Two places in our label gun need a free-running roller, and I want one design for both, so 400,000 a year.

In the nose it wipes a 21 mm wide label onto the goods. Its axis is 4.9 mm above the case's underside, and it must stand at least 1 mm out below. Inside, it turns a paper strip, up to 22 mm wide, through about 75 degrees; the strip's pull loads it with 10 N at most.

In both places it runs on two fixed bosses that meet at the gun's middle plane. Each is 5.6 mm thick at 16 mm from that plane and tapers to 5.26 mm at it. In the nose, the case's faces are 13.9 mm from the middle plane on either side. There is no lubrication, and some paper dust.

The nose sets the diameter: at 12 mm the roller stands 6 - 4.9 = 1.1 mm out of the case. A length of 27.2 mm covers the widest strip and leaves 0.3 mm at each end.

I choose acetal, since it has to run dry on the bosses. The bore widens from 5.6 mm in the middle to 5.9 mm near the ends, as the bosses do, so the clearance stays at about 0.17 mm a side along the whole length. A straight bore would be loose in the middle or tight at the ends. Both mouths are flared by 0.5 mm, which helps the bosses in.

Eleven grooves, 0.55 mm deep at 2.2 mm pitch, ring the tread. They mean that the mould has to part along the axis, with two slides for the bore. The roller is the same from both ends, so it can't be fitted the wrong way round.

The model, in OpenSCAD:

```openscad
/* Roller. */

$fn = 96;

roller_d = 12;
roller_half = 13.6;
ridges = 11;
boss_d = 5.6;
lead_in = 0.5;

ridge_pitch = 2.2;
groove_r = 0.65;

// Ridged: one wipes the label on; the other turns the paper strip inside the gun
half = [
    [boss_d / 2 + 0.15, roller_half - lead_in],
    [boss_d / 2 + 0.15 + lead_in, roller_half],
    [roller_d / 2, roller_half]
];

module profile() {
    difference() {
        polygon(concat(
            [[boss_d / 2, 0]],
            half,
            [for (i = [len(half) - 1 : -1 : 0]) [half[i][0], -half[i][1]]]
        ));
        for (i = [0 : ridges - 1])
            translate([roller_d / 2 + 0.1, ridge_pitch * (i - (ridges - 1) / 2)])
                circle(r = groove_r);
    }
}

module roller() {
    rotate([-90, 0, 0])
        rotate_extrude()
            profile();
}

roller();
```
